Below a drone's floor at z 18.3, a cover must house the battery and three small units and stay 5 off the ground through 1 m drops (mm; y aft from the rotors' middle, z up from the ground). The 12 g pack, 19.2 wide, z 8 to 18.1, slides in from the tail to y -6.7, with a 0.9 x 1.2 rail beneath at x 7.2 and a sprung barb, 6 wide and 0.8 deep, facing aft at y 43.6. Ahead of it come a 7 wide power socket, whose 1 thick ears at y -8.3 take the pack's push and pull, an 8 x 8 x 3.2 camera looking down at y -17, and a servo standing at z 13.3, x -8.7 to 5.3, y -26 to -19.8; the floor has 1.3 holes at (11.6, 4) and (-11.6, 22), and 1.4 screws pass upward at (±10.8, -17.3) and (±12.4, 40). We build 200,000 a year.

Being the lowest large surface, the cover takes knocks, so it is a polypropylene moulding with 0.75 mm walls and 2 mm outer edges.

Ribs guide the pack with about 0.25 mm a side; the front pair leaves 0.1 mm and steers it onto its contacts. A bulkhead stops it at y -6.75. Each ear of the socket drops into a flared slot between that bulkhead and a rib, so plugging in loads the cover and not the solder.

At the tail a thickened sill catches the barb with 0.3 mm of play, and a groove in a keel admits the rail on one side only. The sill's rear edge is bevelled to lead the pack in.

Four ribs pinch the camera by 0.08 mm, and two more carry the servo. Six slots of 2.6 x 17 mm let air to the pack.

Two pins locate the cover under the floor. The screw heads sit in recesses in its flanks, clear of the pack.

CAD program (FreeCAD, mm):

```python
"""Belly cover."""

import math
import FreeCAD as App
import Part
from FreeCAD import Vector

WALL = 0.9  # ribs and bulkhead
FRAME_WALL = 0.75  # the cover's walls; the drone's floor is polypropylene too, and so both shrink alike
DRAFT, SHUT_OFF = 0.7, 3  # degrees, on walls and where a mould's halves meet in a window
GAP = 0.1  # between mouldings that only lie side by side
FLOOR_Z = 18.3
FLOOR_TOP = FLOOR_Z + FRAME_WALL
RIM_STEP = 0.4
ROOT_Y = 46.7
CLEAR_D = 1.7
NOSE_SCREWS = [(side * 10.8, -17.3) for side in (1, -1)]
TAIL_SCREWS = [(side * 12.4, 40) for side in (1, -1)]
PIVOT_Y = -37
PIVOT_Z = 25.4
MODULE = 0.5
SECTOR_TEETH = 35
PINION_TEETH = 22
MESH_ANGLE = -7
GEAR_CENTRES = MODULE * (SECTOR_TEETH + PINION_TEETH) / 2
PINION_Y = PIVOT_Y + GEAR_CENTRES * math.cos(math.radians(MESH_ANGLE))
PINION_Z = PIVOT_Z + GEAR_CENTRES * math.sin(math.radians(MESH_ANGLE))
SERVO_X, SERVO_W, SERVO_L, SERVO_H = 5.3, 6.2, 13.5, 14  # a 1.7 g micro servo; its shaft lies along x, and its length hangs down
SERVO_TOP = PINION_Z + SERVO_W / 2
GRILLE_Y = -27.2
BELLY_FLOOR, BELLY_X, BELLY_FOOT_X, BELLY_CHIN_Y, BELLY_EDGE_R = 7.9, 14.3, 12, -26.7, 2
BELLY_Z = BELLY_FLOOR - FRAME_WALL
BELLY_PINS, BELLY_PIN_D = [(11.6, 4), (-11.6, 22)], 1
GUIDE_X, GUIDES = 9.8, ((-3.5, 9.6), (4, 9.75), (22, 9.75))  # y and x of the ribs; the first pair steers the pack onto its pins
VENTS, VENT_PITCH, VENT_W, VENT_L, VENT_YS = 3, 3.9, 2.6, 17, (6, 25)
SCALLOP_W, SCALLOP_SEAT = 3.3, 0.9
SILL_Y, SILL_T, MOUTH_LEAD = 46, 1.2, 0.6
FLOW_Y = -17
FLOW_W = 8
FLOW_LENS_D = 4.4
FLOW_TIGHT = 0.08
PACK_FRONT = -6.7
PACK_REAR = 51.2
SOCKET_W = 7
SOCKET_EAR = 1.3
BULKHEAD_Y = PACK_FRONT - GAP / 2  # the pack stops here
EAR_T, EAR_PLAY, EAR_TOP = 1, 0.15, 17
EAR_Y = BULKHEAD_Y - WALL - EAR_PLAY - EAR_T / 2
RAIL_X = 7.2
KEEL_W = 2
KEEL_DEPTH = 1.65
CATCH_Y = 43.6
CATCH_W = 6
CATCH_PLAY = 0.3

X_AXIS, Z_AXIS = Vector(1, 0, 0), Vector(0, 0, 1)


def tan(degrees):
    return math.tan(math.radians(degrees))


def block(x, y, z, draft=0):
    """A block between two values on each axis. With draft it narrows from z[0] toward z[1]."""
    (x0, x1), (y0, y1), (low, high) = sorted(x), sorted(y), sorted(z)
    inset = (high - low) * tan(draft)
    a, b = (0, inset) if z[1] > z[0] else (inset, 0)
    # A wedge narrows along y, and so it is turned upright
    wedge = Part.makeWedge(x0 + a, low, -y1 + a, -y1 + b, x0 + b,
                           x1 - a, high, -y0 - a, -y0 - b, x1 - b)
    return wedge.rotated(Vector(0, 0, 0), X_AXIS, 90)


def post(d, z0, z1, draft=DRAFT):
    """A round post, d across at its tip z1, that thickens toward its root z0."""
    return Part.makeCone(d / 2 + (z1 - z0) * tan(draft), d / 2, z1 - z0, Vector(0, 0, z0))


def prism(points, half):
    """A polygon, drawn out to both sides by the vector half."""
    face = Part.Face(Part.makePolygon(points + [points[0]]))
    return face.translated(half * -1).extrude(half * 2)


def rounded_rectangle(x, y, z, r):
    """A level wire between two values on x and y."""
    (x0, x1), (y0, y1) = x, y
    return Part.Wire([
        Part.makeLine(Vector(x0 + r, y0, z), Vector(x1 - r, y0, z)),
        Part.makeCircle(r, Vector(x1 - r, y0 + r, z), Z_AXIS, 270, 360),
        Part.makeLine(Vector(x1, y0 + r, z), Vector(x1, y1 - r, z)),
        Part.makeCircle(r, Vector(x1 - r, y1 - r, z), Z_AXIS, 0, 90),
        Part.makeLine(Vector(x1 - r, y1, z), Vector(x0 + r, y1, z)),
        Part.makeCircle(r, Vector(x0 + r, y1 - r, z), Z_AXIS, 90, 180),
        Part.makeLine(Vector(x0, y1 - r, z), Vector(x0, y0 + r, z)),
        Part.makeCircle(r, Vector(x0 + r, y0 + r, z), Z_AXIS, 180, 270),
    ])


def slot(a, b, r):
    """A level wire at the distance r around the line from a to b."""
    along = (b - a).normalize() * r
    side = Vector(-along.y, along.x, 0)
    return Part.Wire([
        Part.makeLine(a - side, b - side),
        Part.Arc(b - side, b + along, b + side).toShape(),
        Part.makeLine(b + side, a + side),
        Part.Arc(a + side, a - along, a - side).toShape(),
    ])


def belly_skin(inset=0):
    share = inset / (FLOOR_Z - BELLY_Z)
    rear = ROOT_Y - RIM_STEP
    stations = ((FLOOR_Z, BELLY_X, GRILLE_Y, rear),
                (BELLY_Z + inset, BELLY_FOOT_X + (BELLY_X - BELLY_FOOT_X) * share, BELLY_CHIN_Y + (GRILLE_Y - BELLY_CHIN_Y) * share, rear - 0.4))
    wires = []
    for z, half_width, front, back in stations:
        half_x = half_width - 1.03 * inset
        half_y = (back - front - 2.1 * inset) / 2
        y = (front + back + 0.05 * inset) / 2
        wires.append(rounded_rectangle((-half_x, half_x), (y - half_y, y + half_y), z, 2.6 - inset))
    skin = Part.makeLoft(wires, True, True)
    foot_edges = [e for e in skin.Edges if e.CenterOfMass.z < BELLY_Z + inset + 0.1]
    return skin.makeFillet(BELLY_EDGE_R - inset, foot_edges)


def scallop(grow):
    """A screw's recess in the belly's flank, open toward +x."""
    bottom = BELLY_Z - 1
    top = FLOOR_Z - SCALLOP_SEAT + grow * SCALLOP_SEAT / FRAME_WALL
    r = SCALLOP_W / 2 + grow
    return Part.makeLoft([slot(Vector(0, 0, bottom), Vector(6, 0, bottom), r + (top - bottom) * tan(DRAFT)),
                          slot(Vector(0, 0, top), Vector(6, 0, top), r)], True, True)


def scallops(grow):
    return [scallop(grow).rotated(Vector(0, 0, 0), Z_AXIS, 0 if x > 0 else 180).translated(Vector(x, y, 0))
            for x, y in NOSE_SCREWS + TAIL_SCREWS]


def keel(grow=0):
    """The groove for the pack's rail, or with grow its outside."""
    half, top = KEEL_W / 2 + grow, BELLY_FLOOR + GAP - grow / 2
    return block((RAIL_X - half, RAIL_X + half), (PACK_FRONT - grow, SILL_Y + (0 if grow else 2)), (top, BELLY_FLOOR - KEEL_DEPTH - grow), DRAFT)


def make_room():
    """The space inside the belly, less its ribs."""
    beside_socket, ear_front, foot = SOCKET_W / 2 + EAR_PLAY, EAR_Y - EAR_T / 2 - EAR_PLAY, BELLY_FLOOR - 0.1
    room = belly_skin(FRAME_WALL)
    for recess in scallops(FRAME_WALL):
        room = room.cut(recess)
    flare = prism([Vector(0, EAR_Y, EAR_TOP - 2.2), Vector(0, EAR_Y + 1.2, EAR_TOP + 0.1), Vector(0, EAR_Y - 1.2, EAR_TOP + 0.1)],
                  Vector(SOCKET_W / 2 + SOCKET_EAR + 0.5, 0, 0))
    for side in (1, -1):
        for y, x in GUIDES:  # ribs that guide the battery
            room = room.cut(block((side * x, side * (BELLY_X + 1)), (y - 0.6, y + 0.6), (foot, FLOOR_Z), 0.6))
        # A bulkhead stops the pack; each ear of the socket drops between it and a rib, and both are flared for it
        bulkhead = block((side * beside_socket, side * (BELLY_X + 1)), (BULKHEAD_Y - WALL, BULKHEAD_Y), (foot, EAR_TOP), 0.5)
        rib = block((side * beside_socket, side * (beside_socket + WALL)), (ear_front - 2.2, ear_front), (foot, EAR_TOP), 0.5)
        room = room.cut(bulkhead.cut(flare)).cut(rib.cut(flare))
    for x in (SERVO_X - SERVO_H + 0.6, SERVO_X - 1.5):  # the servo stands on two ribs
        room = room.cut(block((x, x + WALL), (GRILLE_Y, PINION_Y - 0.3), (foot, SERVO_TOP - SERVO_L), DRAFT))
    # pocket of the flow camera
    pocket_x = (FLOW_W - FLOW_TIGHT) / 2
    profile = [(0, -0.1), (FRAME_WALL, -0.1), (FRAME_WALL, 2.8), (0.35, 2.8), (0, 2.2)]
    pocket_wall = prism([Vector(pocket_x + x, 0, z) for x, z in profile], Vector(0, 2.5, 0))
    for angle in (0, 90, 180, 270):
        room = room.cut(pocket_wall.rotated(Vector(0, 0, 0), Z_AXIS, angle).translated(Vector(0, FLOW_Y, BELLY_FLOOR)))
    return room


def make_belly_cover():
    belly = belly_skin().cut(make_room())
    for recess in scallops(0):
        belly = belly.cut(recess)
    for x, y in NOSE_SCREWS + TAIL_SCREWS:
        belly = belly.cut(Part.makeCylinder(CLEAR_D / 2, 2, Vector(x, y, FLOOR_Z - 2)))
    belly = belly.cut(battery_mouth())
    # The sill that the latch catches on, with its lead-in, and the groove for the pack's rail
    belly = belly.fuse(block((-GUIDE_X - 0.3, GUIDE_X + 0.3), (CATCH_Y + CATCH_PLAY, SILL_Y), (BELLY_FLOOR, BELLY_FLOOR - SILL_T)))
    belly = belly.fuse(keel(FRAME_WALL)).removeSplitter()
    belly = belly.cut(keel())
    belly = belly.cut(sill_lead_in())
    for x, y in BELLY_PINS:
        belly = belly.fuse(post(BELLY_PIN_D, FLOOR_Z, FLOOR_TOP, 2).translated(Vector(x, y, 0)))

    z, depth = BELLY_Z - 1, 1 + FRAME_WALL
    belly = belly.cut(Part.makeCylinder(FLOW_LENS_D / 2 + 0.2, depth, Vector(0, FLOW_Y, z)))
    reach = (VENT_L - VENT_W) / 2
    for y in VENT_YS:
        for i in range(VENTS):
            x = (i - (VENTS - 1) / 2) * VENT_PITCH
            vent = Part.Face(slot(Vector(x, y - reach, z), Vector(x, y + reach, z), VENT_W / 2))
            belly = belly.cut(vent.extrude(Vector(0, 0, depth)))
    # the latch's barb drops in here
    half, rear = (CATCH_W + 1.4) / 2, CATCH_Y + CATCH_PLAY
    catch = Part.Face(rounded_rectangle((-half, half), (rear - 4.4, rear), z, 0.4))
    belly = belly.cut(catch.extrude(Vector(0, 0, depth)))
    return belly.removeSplitter()


def battery_mouth():
    return block((-GUIDE_X - 0.5, GUIDE_X + 0.5), (CATCH_Y - 2, PACK_REAR), (FLOOR_Z + 1, BELLY_FLOOR), SHUT_OFF)


def sill_lead_in():
    return prism([Vector(0, SILL_Y - 1, BELLY_FLOOR), Vector(0, SILL_Y + 1, BELLY_FLOOR), Vector(0, SILL_Y + 1, BELLY_FLOOR - 2 * MOUTH_LEAD)],
                 Vector(GUIDE_X - 0.15, 0, 0))


result = make_belly_cover()
Part.show(result)
```
